- Keeps the place of a servo that the owner of a robot arm may add later. This is the half with the idler shaft, and it should be lighter than the 26 g servo.
- Datum: the shaft axis at the mid-plane, where it meets the other half. y points to the case's nose.
- It must offer the servo's interface: a mounting face at 13 mm, M2 points at (±11, 0) and (±11, −22), a boss 13.5 mm across to 14.0 mm, and a 6 mm shaft to 16.6 mm that takes a 2.6 mm screw.
- The other half has 1.7 mm holes at the same four points, and one at (0, −11), 7 mm deep.
- Room: slightly more than the servo's outline, 28 mm wide, from y = −25 to 9.
- A fork arm loads the shaft sideways with 17 N.
- 6,000 a year.

Only the mounting points and the shaft have to match a servo; the rest can be air. The piece is therefore a shell with 1.5 mm walls, moulded in glass-filled nylon and open at the mid-plane, so that one core empties it.

The body stops at 11 mm. Four posts and an X-shaped pad rise to the 13 mm face, which saves material between the screw points. M2 pilots run down the posts from the face to 2 mm above the seam. Below them, pegs of 1.6 mm enter the other half's holes and align the two.

One M2 screw at the centre closes the case. Its head sits deep in a well, 2 mm from the seam, so an 8 mm screw gets 6 mm of thread. The shaft is bored 2.2 mm for its screw. At 17 N on a lever of about 1.4 mm, it is stressed to roughly 1 MPa.

The part in CadQuery (millimetres):

```python
"""Dummy lower."""

import math
import cadquery as cq

DRAFT, LOW_DRAFT = 1.0, 0.6
M2_PILOT, M2_CLEAR, M2_WELL = 1.7, 2.2, 4.0
M26_PILOT = 2.2
PEG_D, PEG_LENGTH = 1.6, 1.5
LEAD_IN = 0.3  # chamfer of the pegs' tips
GRID = 22.0
PITCH = GRID / 2
SERVO_HALF = 13.0
SERVO_NOSE = 8.5
BOSS_D, BOSS_TOP = 13.5, 14.0
SHAFT_D = 6.0
IDLER_TOP = 16.6
NOSE_HOLES = [(PITCH, 0), (-PITCH, 0)]
TAIL_HOLES = [(PITCH, -GRID), (-PITCH, -GRID)]
SERVO_HOLES = NOSE_HOLES + TAIL_HOLES
DUMMY_BODY, DUMMY_WALL, DUMMY_POST, DUMMY_SEAT, DUMMY_ROOF = 11.0, 1.5, 4.6, 2.0, 12.0


def turned(spot, angle):
    c, s = math.cos(math.radians(angle)), math.sin(math.radians(angle))
    return spot[0] * c - spot[1] * s, spot[0] * s + spot[1] * c


def both_sides(points):
    """A half outline and its mirror image about the y axis."""
    return points + [(-p[0], *p[1:]) for p in reversed(points)]


def outline(points):
    """A closed outline through (x, y), or (x, y, corner radius)."""
    wire = cq.Wire.makePolygon([cq.Vector(p[0], p[1], 0) for p in points], close=True)
    for x, y, radius in [p for p in points if len(p) == 3]:
        corner = min(wire.Vertices(), key=lambda v: math.hypot(v.X - x, v.Y - y))
        wire = wire.fillet2D(radius, [corner])
    return cq.Workplane(obj=wire).toPending()


def discs(diameter, points, z0, z1, draft_angle=0.0):
    """Round solids from z0 to z1; with draft they narrow toward z1."""
    radius, height = diameter / 2, abs(z1 - z0)
    base, direction = cq.Vector(0, 0, z0), cq.Vector(0, 0, z1 - z0)
    if draft_angle:
        end = radius - height * math.tan(math.radians(draft_angle))
        solid = cq.Solid.makeCone(radius, end, height, base, direction)
    else:
        solid = cq.Solid.makeCylinder(radius, height, base, direction)
    return cq.Workplane().pushPoints(points).eachpoint(lambda loc: solid.moved(loc))


def cross(tip, width, blend):
    """Two diagonal bars with blended corners."""
    corner = width / math.sqrt(2)
    bar = [(corner, 0, blend), (tip + corner / 2, tip - corner / 2), (tip - corner / 2, tip + corner / 2)]
    return outline([(*turned(p[:2], a), *p[2:]) for a in (0, 90, 180, 270) for p in bar])


def dummy_shell():
    """Half an empty servo case, from the seam at z = 0 to its face."""
    plan = outline([(0, -24.6, 50), *both_sides([(11.6, -22.6), (11.6, 0.8), (5, SERVO_NOSE, 1.5)])])
    inner = outline([(0, -24.6, 50), *both_sides([(11.6, -22.6), (11.6, 0.8), (5, SERVO_NOSE)])])
    depth = DUMMY_BODY - DUMMY_WALL
    # the room leaves material around the posts and the middle screw
    room = (
        inner.offset2D(-DUMMY_WALL, "intersection")
        .extrude(depth, taper=DRAFT)
        .cut(discs(DUMMY_POST + 0.4, SERVO_HOLES, 0, depth, -DRAFT))
        .cut(discs(6.6, [(0, -PITCH)], 0, depth, -DRAFT))
    )
    ribs = cross(PITCH, 3.4, 6.5).extrude(SERVO_HALF - DUMMY_BODY).translate((0, -PITCH, DUMMY_BODY))
    return (
        plan.extrude(DUMMY_BODY, taper=DRAFT)
        .union(discs(DUMMY_POST, SERVO_HOLES, 0, SERVO_HALF, DRAFT))
        .union(ribs)
        .union(discs(BOSS_D, [(0, 0)], DUMMY_BODY, BOSS_TOP))
        .cut(room)
        .cut(discs(10, [(0, 0)], depth, DUMMY_ROOF))
        .cut(discs(1.4, [(8.6, -PITCH), (-8.6, -PITCH)], DUMMY_BODY, DUMMY_BODY - 0.6))
    )


shaft = (
    cq.Workplane("XY", origin=(0, 0, BOSS_TOP))
    .circle(SHAFT_D / 2)
    .extrude(IDLER_TOP - BOSS_TOP)
    .faces(">Z")
    .edges()
    .chamfer(0.3)
)

result = (
    dummy_shell()
    .union(shaft)
    .cut(discs(M26_PILOT, [(0, 0)], 0, IDLER_TOP))
    .cut(discs(M2_PILOT, SERVO_HOLES, SERVO_HALF, 2, LOW_DRAFT))
    # Locating pegs under z = 0, with chamfered tips
    .union(discs(PEG_D, SERVO_HOLES, 0, LEAD_IN - PEG_LENGTH))
    .union(discs(PEG_D, SERVO_HOLES, LEAD_IN - PEG_LENGTH, -PEG_LENGTH, 45))
    .cut(discs(M2_CLEAR, [(0, -PITCH)], 0, DUMMY_SEAT))
    .cut(discs(M2_WELL + 0.3, [(0, -PITCH)], SERVO_HALF, DUMMY_SEAT, LOW_DRAFT))
)
```
